- Sleeve of a flow regulator that lowers a lift table at nearly the same speed, loaded or empty.
- Datum: seat in the manifold, z = 0, positive toward the closing plug.
- Manifold: below the seat, thread M10 x 1, 12 deep, in a 9 mm hole 16 deep, where oil arrives. Above it, a bore of 11.8 leads to the tank. The plug's end is at z = 16.
- Spool: 5.97 across, with an orifice inside; at rest from z = −11.5 to 3. Oil pushes it outward. Its leading edge must throttle the outflow within 1.9 mm of travel and then be able to shut it.
- Spring: 4 across, from z = −8.5 to 11.5 at rest.
- Retaining pin: 1.5 x 8, across the inlet end.
- Flow 2.5 to 2.9 L/min, pressure up to 20 MPa.
- Quantity: 2,000 a year.

The spool can only regulate if it slides freely in a close bore, so the sleeve is turned from 11SMnPb30 and honed to 6.0, which leaves 0.03 of play.

Two 1.6 mm ports sit at z = 4.3. The spool's edge reaches them after 0.5 mm and shuts them at 2.1, so it meters within the 1.9 asked for. The honed bore runs 0.9 past the ports and ends in a relief 6.4 across and 1.5 wide, where the hone can run out. Beyond it a 4.4 pocket guides the spring and ends at z = 11.5.

Above the seat the sleeve is 8.4 across, which leaves the oil a way round it to the tank. At the relief its wall is 1.0: 20 x 6.4 / (2 x 1.0) = 64 MPa, which this steel carries.

An 11.4 collar sets the depth in the manifold. The end at z = 15 clears the plug by 1 mm and has a 1.5 mm screwdriver slot. A cross hole at the inlet takes the pin.

The part in CadQuery (millimetres):

```python
"""Throttle. Oil enters at the tip, passes the spool's orifice and leaves by the ports above the collar."""

import cadquery as cq

M10F_D = 10
UNDERCUT = 2
THROTTLE_D, THROTTLE_TIP, THROTTLE_THREAD, THROTTLE_TOP, THROTTLE_COLLAR, THROTTLE_SLOT = 8.4, -14.5, -10, 15, (11.4, 2), (1.5, 1.5)
SPOOL_BORE = 6
SPOOL_START = -11.5
SPOOL_END = 3
SPOOL_STROKE = 4.5
SPOOL_POCKET = 4.4
SPOOL_FLOOR, HONE_RELIEF_D, HONE_RELIEF_W = SPOOL_END + SPOOL_STROKE, 6.4, 1.5  # the hone runs out beyond the ports
ORIFICE_Z = -9.5
ORIFICE_L = 1
METER_D = 1.6
METER_Z = 4.3
SPOOL_PIN = (1.5, 8, 0.35)
SPOOL_PIN_Z, SPOOL_SPRING_Z = SPOOL_START - SPOOL_PIN[0] / 2, ORIFICE_Z + ORIFICE_L
SPOOL_SPRING_L = 20


def turned(*profile):
    """The solid that a closed list of (diameter, z) gives about the z axis."""
    return (
        cq.Workplane("XZ")
        .polyline([(d / 2, z) for d, z in profile])
        .close()
        .revolve(360, (0, 0), (0, 1))
    )


def throttle_profile():
    """From the tip to the collar, with the thread's relief."""
    return [(THROTTLE_D - 0.6, THROTTLE_TIP), (THROTTLE_D, THROTTLE_TIP + 0.3), (THROTTLE_D, THROTTLE_THREAD), (M10F_D, THROTTLE_THREAD + 0.8),
            (M10F_D, -UNDERCUT), (THROTTLE_D, -UNDERCUT), (THROTTLE_D, 0), (THROTTLE_COLLAR[0], 0), THROTTLE_COLLAR]


throttle = turned((0, THROTTLE_TIP), *throttle_profile(), (THROTTLE_D, THROTTLE_COLLAR[1]), (THROTTLE_D, THROTTLE_TOP), (0, THROTTLE_TOP))

for d, z0, z1 in (
    (SPOOL_BORE, THROTTLE_TIP, SPOOL_FLOOR),
    (HONE_RELIEF_D, SPOOL_FLOOR - HONE_RELIEF_W, SPOOL_FLOOR),
    (SPOOL_POCKET, THROTTLE_TIP, SPOOL_SPRING_Z + SPOOL_SPRING_L),
):
    throttle = throttle.cut(cq.Workplane("XY", origin=(0, 0, z0)).circle(d / 2).extrude(z1 - z0))

for d, z in ((SPOOL_PIN[0], SPOOL_PIN_Z), (METER_D, METER_Z)):
    throttle = throttle.cut(cq.Workplane("XZ", origin=(0, 0, z)).circle(d / 2).extrude(THROTTLE_D, both=True))

throttle = throttle.cut(
    cq.Workplane("XY", origin=(0, 0, THROTTLE_TOP))
    .rect(THROTTLE_D + 1, THROTTLE_SLOT[0])
    .extrude(-THROTTLE_SLOT[1])
)

result = throttle
```
